Under the weather roof of a robot mower's dock goes an inner skin that carries two charging contacts, a cleaning brush and a docking target. Taking x forward from the parked mower's rear axle, y from the centre line and z from the ground, the roof leaves 351.6 mm between its walls at z 52, closing by 0.55° a side, and has four 3.9 mm screw seats at z 355, x 380 and 490, y ±140; the contacts seat at x 331, z 326, on 2.9 mm screws at y ±117.3 and ±127.3, the brush at x 312, y ±38, z 351, on 3.9 mm screws, and the 110 x 100 mm target on an upright face near x 514, centred at z 115. The skin's foot stands on the dock's plinth at z 52, and the roof's ceiling lies at z 367. A lead comes down to each contact at y ±109.3, and two screws of the dock's cap are driven from below through the skin at x 402, y ±95. The mower's nose ends at x 468, its body stays below z 220 and its top, within y ±140, below z 305, while each contact pushes sideways with 3 N at z 246; 50,000 are needed a year, for outdoor use.

The skin has to hold three things in fixed places round a mower that drives in, so a single moulding is the sure way to keep them in register. ASA stands the weather.

It is a 4 mm shell with 0.55° of draft, matching the roof's front and side walls and 0.6 mm clear of them. The front and the lower sides are cut away for the mower. Only the back wall and narrow returns reach down to z 52, and the target is glued to that wall.

The contacts sit 25 mm below the skin's own ceiling, so two pillars hang down to them. They are hollow from above, with walls of 2.8 mm, because solid blocks of 20 x 36 mm would sink and warp. The 3 N push acts 80 mm below each seat. That is 0.24 N·m, or 24 N on screws 10 mm apart, which their bosses inside the pillar carry easily.

The model, in build123d:

```python
"""Hood liner. The hood's ceiling and inner walls. It carries the contacts, the brush and the docking marker."""

import math
from functools import cache
from build123d import *

HULL = 4  # wall of the hood (the weather roof) and of this skin
PILOT, CLEAR, BOSS = 3.15, 4.4, 8.6  # for thread-forming screws 3.9
SMALL_PILOT = 2.35
SMALL_BOSS = 6.6
SIDES = (-1, 1)  # right, left
RAIL_Y = 135.5
RAIL_D = 4
BANK_Z = 34
PLINTH_Z = 52
HOOD = [(290, 0, 900), (305, 180, 45), (599, 180, 8)]
HOOD_DRAFT = 0.55
LEG = [(250, 10), (508, 10), (504.5, 163, 30), (457, 222.5, 25), (250, 229.5)]
PORTAL_W, PORTAL_Z = 146, 344
LATCH_X, LATCH_W, LATCH_Z = 552, 21, 62
LINER, LINER_Z, LINER_T = [*HOOD[:2], (523, 180, 12)], 355, HULL  # the hood's inner skin
LINER_SCREWS = [(380, 140), (490, 140)]
TOP_SCREWS = [(402, 95), (555, 95)]
CONTACT_X = 331
CONTACT_Z = 326
CONTACT_Y = RAIL_Y + RAIL_D / 2 - 0.2
CONTACT_HOLES = (10, 20)
CONTACT_LEAD = 28
BRUSH_X = 312
BRUSH_SCREWS = [(0, -38), (0, 38)]


def both(places):
    """Each place, and its twin on the other side."""
    return [(p[0], side * p[1], *p[2:]) for p in places for side in SIDES]


def whole(half):
    """The full outline from its left half."""
    return [*half, *((x, -y, r) for x, y, r in reversed(half) if y)]


def lean(height, draft):
    return abs(height) * math.tan(math.radians(draft))


def rounded(corners, plane=Plane.XY, inset=0.0):
    """A closed wire of lines and arcs through corners (u, v, radius), moved in by inset."""
    points = [Vector(c[0], c[1]) for c in corners]
    following = points[1:] + points[:1]
    sense = math.copysign(1, sum(p.cross(q).Z for p, q in zip(points, following)))
    ways = [(q - p).normalized() for p, q in zip(points, following)]
    bends = []
    for k, corner in enumerate(corners):
        a, b = ways[k - 1], ways[k]
        turn = math.atan2(a.cross(b).Z, a.dot(b))
        at = points[k] + Vector(-a.Y - b.Y, a.X + b.X) * (sense * inset / (1 + a.dot(b)))
        r = max(corner[2] - inset * math.copysign(1, turn * sense), 0.3) if len(corner) > 2 and corner[2] else 0
        reach = r * math.tan(abs(turn) / 2)
        bends.append([at - a * reach, at + (b - a).normalized() * (r / math.cos(turn / 2) - r), at + b * reach] if r else [at])
    bends = [[plane.from_local_coords(p) for p in bend] for bend in bends]
    edges = []
    for bend, onward in zip(bends, bends[1:] + bends[:1]):
        if len(bend) == 3:
            edges.append(Edge.make_three_point_arc(*bend))
        if (onward[0] - bend[-1]).length > 1e-6:
            edges.append(Edge.make_line(bend[-1], onward[0]))
    return Wire(edges)


def faceted(*wires):
    return Solid.make_loft(wires, ruled=True)


def prism(corners, z0, z1, draft=1.0, inset=0.0):
    """An outline drawn from z0 to z1, narrowing on the way by its draft."""
    return faceted(rounded(corners, Plane.XY.offset(z0), inset), rounded(corners, Plane.XY.offset(z1), inset + lean(z1 - z0, draft)))


def block(x0, x1, y0, y1, z0, z1, r=0.0, draft=1.0):
    return prism([(x0, y0, r), (x1, y0, r), (x1, y1, r), (x0, y1, r)], z0, z1, draft)


def pin(d, z0, z1, draft=0.0, at=(0, 0)):
    """A boss or hole of diameter d at z0, narrowing toward z1 by its draft."""
    plane = Plane((at[0], at[1], z0), x_dir=(0.8, 0.6, 0), z_dir=(0, 0, z1 - z0))
    if not draft:
        return Solid.make_cylinder(d / 2, abs(z1 - z0), plane)
    return Solid.make_cone(d / 2, d / 2 - lean(z1 - z0, draft), abs(z1 - z0), plane)


def pilot(d, mouth, floor, at=(0, 0)):
    """A cored hole for a thread-forming screw."""
    return pin(d, mouth, floor, 0.5, at)


def across(profile, y0, y1):
    """A side profile of (x, z, radius), drawn from y0 to y1."""
    return Solid.extrude(Face(rounded(profile, Plane.XZ.offset(-y0))), (0, y1 - y0, 0))


def along(profile, x0, x1):
    """A cross profile of (y, z, radius), drawn from x0 to x1."""
    return Solid.extrude(Face(rounded(profile, Plane.YZ.offset(x0))), (x1 - x0, 0, 0))


def cut(*shapes):
    add(list(shapes), mode=Mode.SUBTRACT)


def hood_openings():
    """Under the hood in front of its legs, the portal for the mower's top, and slits that only the hood itself has."""
    portal = along([(-PORTAL_W - 1.5, 200), (PORTAL_W + 1.5, 200), (PORTAL_W, PORTAL_Z, 42), (-PORTAL_W, PORTAL_Z, 42)], 270, 328)
    slits = [block(x - 1.3, x + 1.3, s * 172, s * 184, BANK_Z - 1, LATCH_Z, draft=0.6) for s in (-1, 1) for x in (LATCH_X - LATCH_W / 2 - 1.3, LATCH_X + LATCH_W / 2 + 1.3)]
    return [across(LEG, -200, 200), portal, *slits]


LEAD_HOLES = both([(CONTACT_X, CONTACT_Y - CONTACT_LEAD)])
LINER_FOOT = HULL + 0.6 + lean(PLINTH_Z - BANK_Z, HOOD_DRAFT)  # how far it stands inside the hood's outline


@cache
def liner_body(depth=0.0):
    t = LINER_T * depth
    return prism(whole(LINER), PLINTH_Z - depth, LINER_Z - t, HOOD_DRAFT, LINER_FOOT + t)


under = LINER_Z - LINER_T
feet = both([(CONTACT_X, CONTACT_Y - reach) for reach in CONTACT_HOLES])
brush = [(BRUSH_X + x, y) for x, y in BRUSH_SCREWS]
with BuildPart() as liner:
    add(liner_body())
    cut(liner_body(1))
    for opening in hood_openings()[:2]:
        cut(opening)
    for side in SIDES:  # contact pillars
        add(block(CONTACT_X - 10, CONTACT_X + 10, side * (CONTACT_Y - 35), side * (CONTACT_Y + 1), under + 1, CONTACT_Z, 3, 0.6))
        cut(block(CONTACT_X - 7.2, CONTACT_X + 7.2, side * (CONTACT_Y - 32.2), side * (CONTACT_Y - 1.8), LINER_Z + 1, CONTACT_Z + 3, 1.5, 0.6))
    add([pin(SMALL_BOSS, CONTACT_Z + 2, CONTACT_Z + 12, 1, at) for at in feet])
    add([pin(BOSS, under + 1, LINER_Z + 9, 1, at) for at in brush])
    cut(*(pilot(SMALL_PILOT, CONTACT_Z, CONTACT_Z + 10, at=at) for at in feet))
    cut(*(pilot(PILOT, under, LINER_Z + 7.5, at=at) for at in brush))
    cut(*(pin(4.4, CONTACT_Z, CONTACT_Z + 4, at=at) for at in LEAD_HOLES))
    cut(*(pin(CLEAR, under, LINER_Z, at=at) for at in both(LINER_SCREWS)))
    cut(*(pin(10, under, LINER_Z, at=at) for at in both(TOP_SCREWS)))  # the driver's way to the cap's screws; the pair at x 555 lies behind this skin

result = liner.part
```
